Please design the surrounding wall of a belt guard on the end of a flail head. A flat cover plate, cut to whatever outline you choose, closes its outer side.

From the rotor's axis:
- Rotor pulley with belts: radius 65.3 mm. Its bearing's flange reaches 71.2 mm at the corners.
- Upper pulley: 200 mm behind and 60 mm above, radius 52.8 mm.
- Idler: 121 mm behind and 15 mm below, radius 42.8 mm. Its slot lets it move 28 mm further down and slightly back, of which the belts' tolerance and stretch take about 25 mm.

The cover plate's inner face is held 102.5 mm off the head's side plate by two posts, which take the screws. Fingers and stones must stay out. Grass, water and vibration are constant. 300 a year, with no forming dies.

Three arcs joined by straights go round everything closely, and such a band can be rolled without a die. The outer radii are 76 mm at the rotor, 63 mm at the upper pulley and 48 mm at a point 129 mm behind the rotor and 42 mm below it. Less the sheet's 1.52 mm, the first clears the bearing's flange corners by 3 mm. The second leaves nearly 9 mm round the upper pulley. The third is placed for the worn belts: with the idler at its slot's end, 28 mm out, its centre lies 0.1 mm past the arc's, so 48 - 1.52 - 42.8 - 0.1 leaves about 3.6 mm round its belts. With this arc 7 mm further in, the belts would touch the rim just under 25 mm out, and overlap it by 3.4 mm at the slot's end. The cover plate's designer is asked to cut it to the rim's outline, with the third arc in the same place; the side plate already reaches nearly 70 mm below this arc and can stay.

The band is 101.5 mm wide, 1 mm less than the posts' length. So the screws pull the cover plate onto the posts, and the rim neither carries their force nor rubs on the side plate.

It is a laser-cut strip of DC01, rolled round and welded at one seam, which lies on the lower straight. It is then welded to the cover plate and painted white with it.

The part in OpenSCAD (millimetres):

```openscad
// Belt guard rim.

$fn = 360;

THIN = 1.52;
ROTOR = [1262, 230];
CROSS = [1062, 290];
BELT_GUARD_DEPTH = 104;
BELT_GUARD_R = [63, 48, 76];
BELT_GUARD_LOBE = [97, -77];  // clears the belts with the idler at its slot's end

function polar(length, degrees, start = [0, 0]) =
    [start[0] + length * cos(degrees), start[1] + length * sin(degrees)];

function heading(a, b) = atan2(b[1] - a[1], b[0] - a[0]);

// The point so far along a direction, and so far to its left.
function shifted(start, degrees, along, across) =
    polar(across, degrees + 90, polar(along, degrees, start));

// The straight run of a band that goes anticlockwise from wheel a to wheel b (u, v, radius).
function run(a, b) =
    let (normal = heading(a, b) - acos((a[2] - b[2]) / norm([b[0] - a[0], b[1] - a[1]])))
    [polar(a[2], normal, a), polar(b[2], normal, b)];

module band(wheels, grown = 0) {
    hull()
        for (w = wheels)
            translate([w[0], w[1]])
                circle(r = w[2] + grown);
}

LOBE = shifted(CROSS, heading(CROSS, ROTOR), BELT_GUARD_LOBE[0], BELT_GUARD_LOBE[1]);
BELT_GUARD = [
    [CROSS[0], CROSS[1], BELT_GUARD_R[0]],
    [LOBE[0], LOBE[1], BELT_GUARD_R[1]],
    [ROTOR[0], ROTOR[1], BELT_GUARD_R[2]]
];

function from_rotor(points) =
    [for (p = points) [p[0] - ROTOR[0], p[1] - ROTOR[1], p[2]]];

wheels = from_rotor(BELT_GUARD);
underside = run(wheels[1], wheels[2]);

module strip() {
    rotate([90, 0, 90])
        linear_extrude(height = BELT_GUARD_DEPTH - THIN - 1)
            difference() {
                band(wheels);
                band(wheels, -THIN);
                // the seam, underneath
                translate((underside[0] + underside[1]) / 2)
                    rotate(heading(underside[0], underside[1]))
                        square([0.4, 10], center = true);
            }
}

strip();
```
